- Two of these in each caliper keep salt water out of the bores in which its pins slide: 200,000 a year.
- Datum: the outboard side of the groove in the carrier; heights run along the pin towards its head.
- Carrier: groove 15.3 mm in diameter, 0 to 2.5 mm high. Above it an 18 mm collar reaches 4 mm.
- Pin: groove 12 mm in diameter, 9.5 to 12 mm high. A 14 mm lip lies just below it.
- Motion: the pin moves 10 mm away and 1 mm closer.
- Room round the collar: 28 mm in diameter.
- Silicone grease inside; grit, water and heat outside.

A bellows must bridge 12 mm at rest and 22 mm with worn pads. I press it in EPDM with a 0.9 mm wall, thin enough to fold and to be stripped off its core.

The wall between the beads is about 19.5 mm long. With the pin 10 mm out the beads are about 17 mm apart, so it only unfolds. The folds reach 24.9 mm in diameter, inside the 28 mm room, and they clear the collar and the pin's lip.

Both beads fill their 2.5 mm grooves. They are moulded 7% small, with bores of 14.3 mm for the carrier and 11.2 mm for the pin, so they grip without a clamp.

The model, in OpenSCAD:

```openscad
// Pin boot.

$fn = 96;

DISC_T = 17;
DISC_Z = 45.5;
DISC_GAP = DISC_T + 4;
EAR_LOW = 95;
LEG_T = 20;
INNER_LEG_Z = DISC_Z + DISC_GAP / 2;
LEG_TOP = INNER_LEG_Z + LEG_T;
COLLAR_GROOVE_D = 15.3;
COLLAR_GROOVE_Z = LEG_TOP + 0.5;
BEAD_W = 2.5;
BOOT_T = 0.9;
STRETCH = 1.07;
FOLD_R = 0.8;
HEAD_H = 6.5;
SHOULDER_D = 12;
PIN_FOLDS = [[9.6, 1], [9.6, 2.9], [12, 2.9], [12, 4.8], [7.6, 4.8], [7.6, 6.6], [12, 6.6], [12, 8.4], [7.9, 8.4], [7.9, 10.5]];  // r, z from the collar's groove

top = EAR_LOW - HEAD_H - COLLAR_GROOVE_Z;

function reversed(path) = [for (i = [len(path) - 1 : -1 : 0]) path[i]];

// The right-hand side of a wall along a path with square, rounded corners.
function side(way, radius, thickness) =
    let (
        last = len(way) - 1,
        runs = [for (i = [0 : last - 1]) (way[i + 1] - way[i]) / norm(way[i + 1] - way[i])],
        sides = [for (run = runs) [run.y, -run.x] * thickness / 2],
        steps = ceil($fn / 4)
    )
    concat(
        [way[0] + sides[0]],
        [
            for (i = [1 : last - 1])
                let (
                    a = runs[i - 1],
                    b = runs[i],
                    centre = way[i] + (b - a) * radius,
                    r = radius + cross(a, b) * thickness / 2
                )
                for (k = [0 : steps])
                    let (angle = 90 * k / steps)
                    centre + r * (a * sin(angle) - b * cos(angle))
        ],
        [way[last] + sides[last - 1]]
    );

// The section of a thin wall along a path with round corners.
module strip(path, radius, thickness) {
    // up one side of the wall and back down the other
    polygon(concat(
        side(path, radius, thickness),
        side(reversed(path), radius, thickness)
    ));
}

// The section of a ring.
module ring(outside, low, high, inside) {
    translate([inside / 2, low])
        square([(outside - inside) / 2, high - low]);
}

rotate_extrude() {
    strip(PIN_FOLDS, FOLD_R, BOOT_T);
    ring(2 * PIN_FOLDS[0].x + BOOT_T, 0, BEAD_W, COLLAR_GROOVE_D / STRETCH);
    ring(2 * PIN_FOLDS[len(PIN_FOLDS) - 1].x + BOOT_T, top - BEAD_W, top, SHOULDER_D / STRETCH);
}
```
